This part is the fixed track of a miniature linear guide. Two carriages run along it on balls, one row a side. Heights are from the bed, widths from the rail's middle.

- Bed: flat, 250 mm of length, locating sides at ±6 mm, shoulder up to 2.5 mm high.
- Held by ten M3 socket cap screws on the middle line, 25 mm pitch, 12.5 mm from each end.
- Balls: 2.381 mm, centres at ±6.15 mm and 5.9 mm high, bearing at 45° above and below.
- A 0.4 mm wire on each carriage runs at ±4.5 mm, 5.9 mm high, and must not be touched.
- The carriage's inside is 12.8 mm wide and 8.4 mm high.
- Load: 3.92 kN from each carriage, down, up or sideways.
- Rubber lips and balls enter from either end.
- Indoors, oiled, some dust.
- 50,000 a year.

Ball contact sets the material: 100Cr6, hardened to about 60 HRC. The rail is milled from bar, broached to the true arcs, hardened, ground on its faces and lapped in the grooves.

Each groove is a Gothic arch of two 1.262 mm arcs, 0.53 of the ball, so a ball can bear at 45° under load from any side. At its root a channel 0.9 mm wide reaches in to 4 mm from the middle, which leaves the wire 0.25 mm above and below and 0.3 mm behind. Its floor is half round, because lifting loads bend the upper lip about it.

The section is 12 × 8 mm, 0.4 mm below the carriage's roof. Counterbores of 6 × 4.5 mm sink the 3 mm screw heads and keep 1 mm of steel to the wire channels. Cones of 3 mm at the groove ends lead in balls and lips, and the outer edges are chamfered 0.4 mm.

The part in CadQuery (millimetres):

```python
"""Rail."""

from math import sqrt
import cadquery as cq

RAIL_W, RAIL_H, RAIL_L = 12, 8, 250
RAIL_CHAMFER = 0.4
BOLT_N, BOLT_PITCH = 10, 25
BOLT_D, CBORE_D, CBORE_DEPTH, CBORE_CHAMFER = 3.5, 6, 4.5, 0.1
ROOT_W, ROOT_X = 0.9, 4  # channel for the retainer wire at the groove's root
ENTRY_D = 3  # lead-in for balls and lips at each end of a groove
BALL_D = 2.381
ROW_X, ROW_Z = 6.15, 5.9  # centre of the loaded row
ARCH_R, BALL_PLAY = 0.53 * BALL_D, 0.001  # Gothic arch at 45 degrees; the play is set by ball grade
ARCH_OFFSET = (ARCH_R - BALL_D / 2 - BALL_PLAY) / sqrt(2)
SIDES = (-1, 1)


def pair(x, z):
    return [(side * x, z) for side in SIDES]


def gothic_groove(facing):
    """Profile of the right-hand groove, which opens toward facing * x."""
    x = ROW_X + facing * ARCH_OFFSET
    half_w = sqrt(ARCH_R**2 - ARCH_OFFSET**2)
    half_h = ARCH_R - ARCH_OFFSET
    return (
        cq.Workplane("XZ")
        .moveTo(x - half_w, ROW_Z)
        .threePointArc((x, ROW_Z + half_h), (x + half_w, ROW_Z))
        .threePointArc((x, ROW_Z - half_h), (x - half_w, ROW_Z))
        .close()
    )


groove = gothic_groove(1).extrude(RAIL_L / 2, both=True)
root = (
    cq.Workplane("XZ")
    .center(ROW_X, ROW_Z)
    .slot2D(2 * (ROW_X - ROOT_X), ROOT_W)
    .extrude(RAIL_L / 2, both=True)
)
groove = groove.union(root)

rail = (
    cq.Workplane("XY")
    .box(RAIL_W, RAIL_L, RAIL_H, centered=(True, True, False))
    .edges()
    .chamfer(RAIL_CHAMFER)
    .cut(groove)
    .cut(groove.mirror("YZ"))
)
rail = (
    rail.faces(">Z")
    .workplane(origin=(0, 0, 0))
    .rarray(1, BOLT_PITCH, 1, BOLT_N)
    .cboreHole(BOLT_D, CBORE_D, CBORE_DEPTH)
)
rail = (
    rail.faces(">Z")
    .workplane(origin=(0, 0, 0))
    .rarray(1, BOLT_PITCH, 1, BOLT_N)
    .cskHole(BOLT_D, CBORE_D + 2 * CBORE_CHAMFER, 90)
)
for end in ("<Y", ">Y"):
    rail = (
        rail.faces(end)
        .workplane(origin=(0, 0, 0))
        .pushPoints(pair(ROW_X, ROW_Z))
        .cskHole(BALL_D / 2, ENTRY_D, 90, depth=BALL_D)
    )

result = rail
```
